Where the blade of a knife gate valve leaves its housing, braided packing seals it. This part presses the packing down. The datum is the housing's top face.

- The packing box is 116 × 21.8 mm with R10 corners. New packing ends 8 mm below the datum and settles with wear, which must be taken up with the line running.
- The blade, 100 × 5.8 mm with R2 edges, slides through the middle and must not be scraped.
- Four M10 studs stand 50 mm up, at 45 mm across and 23 mm along the pipe from the centre. Each pulls 2 kN.
- Yoke legs stand 51 mm from the centre along the pipe. The stem comes down to 39.5 mm above the datum.
- Leaking pulp and daily hosing.
- 1,500 a year.

Leaks and hosing call for 316, and an oblong slot in an oblong nose would be slow to mill. So it is investment cast in CF8M, slot and stud holes included, and solution annealed.

The nose is 23 mm long. On new packing it stands 8 mm in the box and leaves 15 mm under the flange for take-up. It has 0.4 mm of play in the box, and the slot clears the blade by 1 mm. With the gland pushed to one side, 0.6 mm is still left beside a centred blade. The 11.5 mm holes have more play on the studs than the nose has in the box, so the box does the centring.

The flange is 10 mm thick, 117 mm long and 24 mm wide at its waist, with ears out to 66 mm for the studs. The ears are the weak spot: by estimate they start to yield at about one and a half times the working pull.

CAD program (CadQuery, mm):

```python
"""Gland. x = 0 is the flange's underside, 15 mm above the housing's top face on new packing.
X points away from the housing, Z along the pipe. BOX_X and GLAND_X count from the pipe's centre."""

import cadquery as cq

EDGE_R = 1.2
BOX_X = 93
PACK = 8
ROWS = 3
STUD_Y = 45
STUD_Z = 23
GATE_W = 100
GATE_EDGE_R = 2
GATE_T = 5.8  # 6 mm plate, ground on both sides
GLAND_X, GLAND_T, GLAND_W, GLAND_EAR_T, GLAND_EAR_W, GLAND_WAIST = 140, 10, 117, 66, 24, 24
GLAND_CORNER, GLAND_BLEND = 6, 14
GLAND_PLAY, GLAND_CLEAR, GLAND_HOLE = 0.4, 1, 11.5  # in the box, round the gate, on the studs
BOX_W, BOX_T, BOX_R = GATE_W + 2 * PACK, GATE_T + 2 * PACK, PACK + GATE_EDGE_R
NOSE_X = BOX_X + ROWS * PACK
STUDS = [(y, z) for z in (STUD_Z, -STUD_Z) for y in (-STUD_Y, STUD_Y)]


def rounded_rect(width, height, radius):
    return cq.Sketch().rect(width, height).vertices().fillet(radius)


ears = (
    cq.Workplane("YZ")
    .rarray(GLAND_W - GLAND_EAR_W, 1, 2, 1)
    .rect(GLAND_EAR_W, GLAND_EAR_T)
    .extrude(GLAND_T)
)
flange = (
    cq.Workplane("YZ")
    .rect(GLAND_W, GLAND_WAIST)
    .extrude(GLAND_T)
    .union(ears)
    .edges("|X").edges(">Z or <Z").fillet(GLAND_CORNER)
)
inner_y = GLAND_W / 2 - GLAND_EAR_W + 1
inner_z = GLAND_WAIST / 2 + 1
flange = (
    flange.edges("|X")
    .edges(cq.selectors.BoxSelector((0, -inner_y, -inner_z), (GLAND_T, inner_y, inner_z)))
    .fillet(GLAND_BLEND)
    .faces(">X").edges().fillet(EDGE_R)
)

holes = cq.Workplane("YZ").pushPoints(STUDS).circle(GLAND_HOLE / 2).extrude(GLAND_T)
nose = (
    cq.Workplane("YZ")
    .placeSketch(rounded_rect(BOX_W - 2 * GLAND_PLAY, BOX_T - 2 * GLAND_PLAY, BOX_R - GLAND_PLAY))
    .extrude(NOSE_X - GLAND_X)
)
gate = (
    cq.Workplane("YZ")
    .placeSketch(rounded_rect(GATE_W + 2 * GLAND_CLEAR, GATE_T + 2 * GLAND_CLEAR, GATE_EDGE_R + GLAND_CLEAR))
    .extrude(GLAND_X - BOX_X, both=True)
)

result = (
    flange.cut(holes)
    .union(nose)
    .edges(cq.selectors.BoxSelector((-0.1, -BOX_W / 2, -BOX_T / 2), (0.1, BOX_W / 2, BOX_T / 2)))
    .fillet(0.8)  # root of the nose
    .cut(gate)
)
```
